Design the hub that joins a drive wheel to its shaft, for 1000 pieces a year. Distances run outward from the face of the shaft's 28 mm collar. The shaft's seat is 21.98 mm in diameter and 29 mm long, and an M14 nut with a 30.7 mm washer clamps the hub against the collar. Two opposite keys, 6 mm wide, stand 1.5 mm proud from 5 to 27 mm. The wheel's 10 mm disc lies from 6 to 16 mm and has a 50 mm centring bore; four M14 x 1.5 bolts on a 95 mm circle come through it from the collar's side and reach 30 mm. Beyond the disc the wheel's rim leaves 158 mm across. The hub passes 100 N·m at peak and about 2.2 kN of wheel load.

C45 is strong enough for threads and keyways without heat treatment, and the shape is round, so the hub is turned and then broached, drilled and tapped.

It is 30 mm long, 1 mm more than the shaft's seat, so the nut clamps the hub and not the shaft's shoulder. A 49.95 mm pilot centres the wheel. Behind it a 124 mm flange, 14 mm thick, takes the disc's face at 16 mm. The bolts thread through the whole flange, one diameter deep, and end flush with its outer face.

Two keyways run the full length, with 0.2 mm above each key. If the clamped collar carried nothing, each key would take 100 N·m / (2 × 11.75 mm) = 4.3 kN on 22 × 1.5 mm, or 129 MPa, which C45 bears. Friction at the collar lowers that.

CAD program (build123d, mm):

```python
"""Wheel hub. z runs outward along the axle, and the face of the shaft's collar lies at z = 316."""

import math
from build123d import *

PILOT_D = 50
HUB_X = 316
HUB_FLANGE = 332
HUB_END = 346
SEAT_D = 22
HUB_D = 124
BOLT_CIRCLE = 95
SHORT_KEY = (6, 4, 22, 2.5)
HUNG = (Align.CENTER, Align.CENTER, Align.MAX)


def circle_of(diameter, count=4, start=45):
    return [(diameter / 2 * math.cos(a), diameter / 2 * math.sin(a)) for a in (math.radians(start + 360 * k / count) for k in range(count))]


def outline(*corners):
    """A closed outline through corners (x, y) or (x, y, radius)."""
    if sum(a[0] * b[1] - a[1] * b[0] for a, b in zip(corners, corners[1:] + corners[:1])) < 0:
        corners = corners[::-1]
    with BuildSketch() as shape:
        Polygon(*[c[:2] for c in corners], align=None)
        for c in corners:
            if len(c) == 3:
                fillet(shape.vertices().sort_by_distance(c[:2])[0], c[2])
    return shape.sketch


def drill(plane, diameter, points, depth=None):
    """Holes in the part that is open: blind into the plane, or through all."""
    with Locations(plane), Locations(*points):
        Cylinder(diameter / 2, depth or 3000, align=HUNG if depth else (Align.CENTER,) * 3, mode=Mode.SUBTRACT)


def block(x0, x1, y0, y1, z0, z1, mode=Mode.ADD):
    """A box between two corners, in the part that is open."""
    with Locations(((x0 + x1) / 2, (y0 + y1) / 2, (z0 + z1) / 2)):
        Box(abs(x1 - x0), abs(y1 - y0), abs(z1 - z0), mode=mode)


def turn(*steps):
    """Revolves a half section of (diameter, z) about z, in the part that is open."""
    revolve(Plane.XZ * outline(*[(d / 2, *rest) for d, *rest in steps]), Axis.Z)


HUB_KEYWAY = SEAT_D / 2 + SHORT_KEY[1] - SHORT_KEY[3] + 0.2

pilot = PILOT_D - 0.05
with BuildPart() as hub:
    turn((SEAT_D + 1, HUB_X), (pilot - 2, HUB_X), (pilot, HUB_X + 1), (pilot, HUB_FLANGE), (HUB_D - 2, HUB_FLANGE), (HUB_D, HUB_FLANGE + 1), (HUB_D, HUB_END - 1),
         (HUB_D - 2, HUB_END), (SEAT_D + 1, HUB_END), (SEAT_D, HUB_END - 0.5), (SEAT_D, HUB_X + 0.5))
    block(-HUB_KEYWAY, HUB_KEYWAY, -SHORT_KEY[0] / 2, SHORT_KEY[0] / 2, HUB_X, HUB_END, Mode.SUBTRACT)
    drill(Plane.XY, 14, circle_of(BOLT_CIRCLE))

result = hub.part
```
